A prosthetic wrist tilts about a cross axle and locks at three angles; this piece is the fixed side of that joint. Take the centre of its mounting face as the datum. The face sits on a plug with four M3 threads at 10 mm across and 14.3 mm up and down from the centre, and an 8.8 mm cable sleeve comes through the middle. The axle stubs, 8 mm thick, lie 9 mm ahead of the face. On each side the moving lugs leave a slot from 7.85 to 12.15 mm off centre, open to 20.5 mm from the axle on the lock's side and to 7.8 mm on the other. The lugs swing past 3.4 mm ahead of the face, and their bosses, which start 15 mm off centre, 1.5 mm ahead of it. On the little finger's side of this left hand a 4.45 mm lock pin, 15 mm from the axle, must engage at -15, 0 and 25 degrees, counted toward the palm, which is up; pushed in, it shows a 3.3 mm neck that has to run freely between those places. Two 6.6 mm centring springs press on the piece 11 mm above and below the centre. The worst load is 1,046 N on the pin, with 899 N the other way on that side's axle. Yearly need: 120.

The pin's load has to pass through an ear that fits a 4.3 mm slot, so I want a strong metal: 7075-T6, milled from solid. Both ears are 4 mm thick.

One ear is a plain eye round the axle. The other runs on into a sector with three 4.5 mm seats, joined by an arc slot 3.5 mm wide in which the pin's neck travels. The middle seat opens into the slot on both sides, so the pin bears there on two narrow shoulders: 1,046 / (0.95 x 4) = 275 N/mm2, just over half the yield. At the ear's root, 3 mm above the mounting face, the moment is 1,046 N x 21 mm - 899 N x 6 mm = 16.6 N m. With a section of 4 x 14 mm that bends it with about 127 N/mm2, a quarter of the yield.

The base is a 29 x 37 mm plate, 3 mm thick, with countersunk screws so that nothing stands up under the moving lugs. It has a 9 mm hole for the sleeve and two shallow 7 mm pockets that keep the springs in place. The axle holes are reamed in line to 8.03 mm.

The model, in build123d:

```python
"""Yoke. X points to the fingers, Y to the thumb and Z up, out of the palm; the centre of the mounting face is at (2, 0, 0)."""

import math
from build123d import *

HIGH = (Align.CENTER, Align.CENTER, Align.MAX)
CUT = Mode.SUBTRACT
REAM_OVER = 0.03
M3_CLEAR, M3_SINK = 3.4, 6.8
FLEX_X = 11
LOCK_ARM = 15
LOCKS = (-15, 0, 25)
LOCK_D = 4.5
LOCK_SLOT = 3.5
SECTOR_R = (5, 5, 4.3)
AXLE_D, EAR_IN, EAR_OUT, YOKE_EAR_R, YOKE_BASE, YOKE_SIZE, YOKE_CORNER, YOKE_HOLE = 8, 8, 12, 6.5, (2, 5), (29, 37), 4, 9
YOKE_SCREWS = tuple((y, z) for y in (-10, 10) for z in (-14.3, 14.3))
CENTRING_Z = 11
CENTRING = (4.2, 19)
CENTRING_SEAT = 7


def sin(degrees):
    return math.sin(math.radians(degrees))


def cos(degrees):
    return math.cos(math.radians(degrees))


def polar(r, degrees):
    return r * cos(degrees), r * sin(degrees)


def belt(*circles):
    """The face inside a belt that runs anticlockwise round circles (x, y, radius)."""
    pairs = list(zip(circles, circles[1:] + circles[:1]))
    ways = [math.degrees(math.atan2(b[1] - a[1], b[0] - a[0]) - math.acos((a[2] - b[2]) / math.dist(a[:2], b[:2]))) for a, b in pairs]
    on = lambda c, way: Vector(c[0], c[1]) + Vector(polar(c[2], way))
    edges = []
    for (a, b), way, following in zip(pairs, ways, ways[1:] + ways[:1]):
        edges += [Edge.make_line(on(a, way), on(b, way)), Edge.make_three_point_arc(on(b, way), on(b, way + (following - way) % 360 / 2), on(b, following))]
    return Face(Wire(edges))


def across(face, y0, y1):
    """A side view (X, Z) extruded along Y."""
    return Solid.extrude(Pos(0, y0, 0) * (Plane.XZ * face), (0, y1 - y0, 0))


def block(x0, x1, y0, y1, z0, z1):
    return Solid.make_box(x1 - x0, y1 - y0, z1 - z0, Plane((x0, y0, z0)))


def rod(d, start, end):
    way = Vector(end) - Vector(start)
    return Solid.make_cylinder(d / 2, way.length, Plane(start, z_dir=way))


LOCK_SEATS = [(FLEX_X + x, z) for x, z in (polar(LOCK_ARM, angle) for angle in LOCKS)]


def yoke_ear(sector):
    """The side view of an ear; the one on the little finger's side runs on into the lock's sector."""
    foot = (YOKE_BASE[1] - 1, 0, YOKE_EAR_R + 0.5)
    ends = [(FLEX_X + LOCK_ARM * cos(angle), LOCK_ARM * sin(angle), r) for angle, r in zip((LOCKS[0], (LOCKS[0] + LOCKS[2]) / 2, LOCKS[2]), SECTOR_R)]
    return belt(foot, *ends) if sector else belt(foot, (FLEX_X, 0, YOKE_EAR_R))


def lock_slot():
    """The arc in which the lock pin's neck runs between its three seats."""
    with BuildSketch() as slot:
        SlotArc(Edge.make_circle(LOCK_ARM, Plane((FLEX_X, 0, 0)), LOCKS[0], LOCKS[2]), LOCK_SLOT)
    return slot.sketch.face()


with BuildPart() as yoke:
    add(across(yoke_ear(True), -EAR_OUT, -EAR_IN))
    add(across(yoke_ear(False), EAR_IN, EAR_OUT))
    add(block(-10, YOKE_BASE[1], -20, 20, -20, 20), mode=CUT)
    with BuildSketch(Plane.YZ.offset(YOKE_BASE[0])):
        RectangleRounded(*YOKE_SIZE, YOKE_CORNER)
        Circle(YOKE_HOLE / 2, mode=CUT)
    extrude(amount=YOKE_BASE[1] - YOKE_BASE[0])
    with Locations(Plane.YZ.offset(YOKE_BASE[1])):
        with Locations(*YOKE_SCREWS):
            CounterSinkHole(M3_CLEAR / 2, M3_SINK / 2, 4, 90)
        with Locations((0, -CENTRING_Z), (0, CENTRING_Z)):
            Cylinder(CENTRING_SEAT / 2, YOKE_BASE[1] - CENTRING[0], align=HIGH, mode=CUT)
    add(rod(AXLE_D + REAM_OVER, (FLEX_X, -20, 0), (FLEX_X, 20, 0)), mode=CUT)
    add(across(lock_slot(), -20, 0), mode=CUT)
    add([rod(LOCK_D, (x, -20, z), (x, 0, z)) for x, z in LOCK_SEATS], mode=CUT)

result = yoke.part
```
